Please design the lid for the end stop of a robot's base axis. It closes a slotted iron block and keeps three things from climbing out: a swinging lever, two loose hard cheeks, each 54 mm long, and the lever's 16 mm pivot pin.

Taking the pin's centre as datum, the block's top is about 52 × 154 mm, with the long side across the slot. The slot and the cheeks' recesses take up the middle 116 mm. Cheeks and pin end flush with the top, and the lever lies 1 mm lower. Four M6 threads, 12 mm deep, stand at ±14 mm along the slot and ±61 mm across it.

The rotating body passes 25 mm above the block. The lid sees no steady load, only kicks from the parts below when the stop is hit. It comes off when a bent lever is replaced.

A flat plate does this job, because cheeks and pin already end level with the block. It rests on all of them and holds them down, while the lever keeps its 1 mm of freedom.

I cut it by laser from mild steel S235, 54 × 154 mm with 6 mm corner radii, then drill and countersink it. The 54 mm covers the full length of the cheeks.

The thickness is 6 mm. A countersink of 13.4 mm over a 6.6 mm hole goes 3.4 mm deep, which leaves 2.6 mm of straight hole under each screw head. The top then lies 19 mm below the rotating body. Four screws free the lever, and the plate is painted against rust.

CAD program (FreeCAD, mm):

```python
"""Stop cover."""

import FreeCAD as App
import Part
from FreeCAD import Vector

CLEARANCE = {3: 3.4, 4: 4.5, 5: 5.5, 6: 6.6, 8: 9, 10: 11, 12: 13.5, 16: 17.5}
STOP_W = 154
STOP_L = 54
STOP_COVER_T = 6
COUNTERSINK_D = 13.4


def grid(us, vs):
    return [(u, v) for u in us for v in vs]


def both(size):
    return -size, size


STOP_SPOTS = grid(both(14), both(STOP_W / 2 - 16))

part = Part.makeBox(STOP_L, STOP_W, STOP_COVER_T, Vector(-STOP_L / 2, -STOP_W / 2, 0))
corners = [e for e in part.Edges if e.BoundBox.ZLength > STOP_COVER_T / 2]
part = part.makeFillet(6, corners)

# A 90 degree countersink is as deep to its tip as its radius
sink_r = COUNTERSINK_D / 2
for x, y in STOP_SPOTS:
    part = part.cut(Part.makeCylinder(CLEARANCE[6] / 2, STOP_COVER_T + 2, Vector(x, y, -1)))
    part = part.cut(Part.makeCone(0, sink_r, sink_r, Vector(x, y, STOP_COVER_T - sink_r)))

result = part
Part.show(result)
```
